Where a screened 15 kV cable enters a rubber elbow, its earthed screen has to pass over to the elbow's skin without crowding the electric field. This part makes that passage. Heights are taken downward from the shoulder of the elbow's leg.

- Leg: 52 mm across, with a rebate of 47.6 mm bore running 12 mm up; insulation above it 46 mm across.
- Cable: coaxial, 20.3 mm over its insulation. A 16.5 mm lug on its end must pass through first.
- Live rubber, 28 mm across, ends 15 mm above the shoulder. Insulating rubber will fill the space inside this part.
- Touch the cable's screen over at least 14 mm, and keep water out.
- Offer a fixing for a 2.5 mm² earth wire on either side, in the plane of the bushing's axis.
- End no more than 107 mm below the shoulder.

The cable carries 8.7 kV to earth. 20,000 are needed a year.

The field is worst where an earthed screen leaves the cable, so the inside is a stress cone. It lifts off the bore by 0.4 mm in 5 mm, under 5°, then curves open to the leg's 46 mm.

Below it, a 17 mm bore lets the 16.5 mm lug pass and still grips the cable with 3.3 mm of interference. It runs for 16 mm and ends in a 5 mm lead-in. The part ends 85 mm below the shoulder.

The material is conductive EPDM, which stretches over the cable and carries the skin's small charging current. A 12 mm spigot, cemented into the rebate with conductive cement, gives a lap of π × 47.6 × 12 = 1800 mm².

Two tabs, 7 mm thick with 4 mm holes, take the earth wire and stop against the shoulder. The part is injection moulded with one core from each end, since the cone opens upward and the lead-in downward. The tabs lie on the parting, and their holes follow the pull.

CAD program (CadQuery, mm):

```python
"""Cable entry. Stress cone with two earthing tabs, which stop on the leg's shoulder.

z points up from the bushing's axis, so the shoulder lies at z = -103.
"""

import math

import cadquery as cq

AXIS_HEIGHT = 188
WALL = 3
LEG_D = 52
SHOULDER_Z = -103
TAPER_Z, NECK_D, ENTRY_D = -164, 29.5, 29
SPIGOT, SPIGOT_LIP = 12, 0.8  # length of the spigot and thickness of its upper edge; it sits flush in the leg's rebate, vulcanised in with conductive cement
TAB_X, TAB_Z, TAB_R, TAB_T, TAB_HOLE, TAB_FOOT_Z = 29.5, -112.5, 5.5, 7, 4, -125
LEG_BORE = LEG_D - 2 * WALL
CABLE_BORE, ENTRY_LEAD, RUN_OUT_Z = 17, 5, -167  # grips 20.3 over the insulation of a 70 mm2 cable


def outline(*corners):
    """A flat outline; a third number rounds that corner."""
    points = [c[:2] for c in corners]
    sketch = cq.Sketch().polygon(points + points[:1])
    for x, y, radius in (c for c in corners if len(c) == 3):
        sketch = sketch.reset().vertices(cq.selectors.NearestToPointSelector((x, y, 0))).fillet(radius)
    return sketch.reset()


def revolved(*corners):
    """An outline in x and z, turned about the z axis."""
    return cq.Workplane("XZ").placeSketch(outline(*corners)).revolve(360, (0, 0, 0), (0, 1, 0))


STRESS_CONE = [(LEG_BORE / 2, SHOULDER_Z + SPIGOT), (NECK_D / 2 - WALL, TAPER_Z + 12, 30),
               (CABLE_BORE / 2 + 0.4, TAPER_Z + 2, 20), (CABLE_BORE / 2, RUN_OUT_Z)]


def entry_room():
    """The stress cone, and the cable's bore with its lead-in."""
    return revolved((0, SHOULDER_Z + SPIGOT), *STRESS_CONE, (CABLE_BORE / 2, ENTRY_LEAD - AXIS_HEIGHT),
                    (CABLE_BORE / 2 + 2, -AXIS_HEIGHT), (0, -AXIS_HEIGHT))


def tab_tangent(x, z, side):
    """Where a line from (x, z) touches the round end of the right-hand tab."""
    dx, dz = x - TAB_X, z - TAB_Z
    angle = math.atan2(dz, dx) + side * math.acos(TAB_R / math.hypot(dx, dz))
    return TAB_X + TAB_R * math.cos(angle), TAB_Z + TAB_R * math.sin(angle)


# Moulded apart from the elbow's skin, so that the leg's core draws straight, and then vulcanised to it
foot_x = NECK_D / 2 + WALL
top_x, top_z = tab_tangent(LEG_D / 2, SHOULDER_Z, -1)
low_x, low_z = tab_tangent(foot_x, TAB_FOOT_Z, 1)

tabs = (
    cq.Workplane("XZ")
    .moveTo(-LEG_D / 2, SHOULDER_Z)
    .lineTo(LEG_D / 2, SHOULDER_Z)
    .lineTo(top_x, top_z)
    .threePointArc((TAB_X + TAB_R, TAB_Z), (low_x, low_z))
    .lineTo(foot_x, TAB_FOOT_Z)
    .lineTo(-foot_x, TAB_FOOT_Z)
    .lineTo(-low_x, low_z)
    .threePointArc((-TAB_X - TAB_R, TAB_Z), (-top_x, top_z))
    .close()
    .extrude(TAB_T / 2, both=True)
)
body = revolved((0, -AXIS_HEIGHT), (ENTRY_D / 2, -AXIS_HEIGHT, 1.5), (NECK_D / 2, TAPER_Z), (LEG_BORE / 2 + SPIGOT_LIP, SHOULDER_Z),
                (LEG_BORE / 2 + SPIGOT_LIP, SHOULDER_Z + SPIGOT), (0, SHOULDER_Z + SPIGOT))
tab_holes = (
    cq.Workplane("XZ")
    .pushPoints([(TAB_X, TAB_Z), (-TAB_X, TAB_Z)])
    .circle(TAB_HOLE / 2)
    .extrude(TAB_T, both=True)
)

result = tabs.union(body).cut(entry_room()).cut(tab_holes)
```
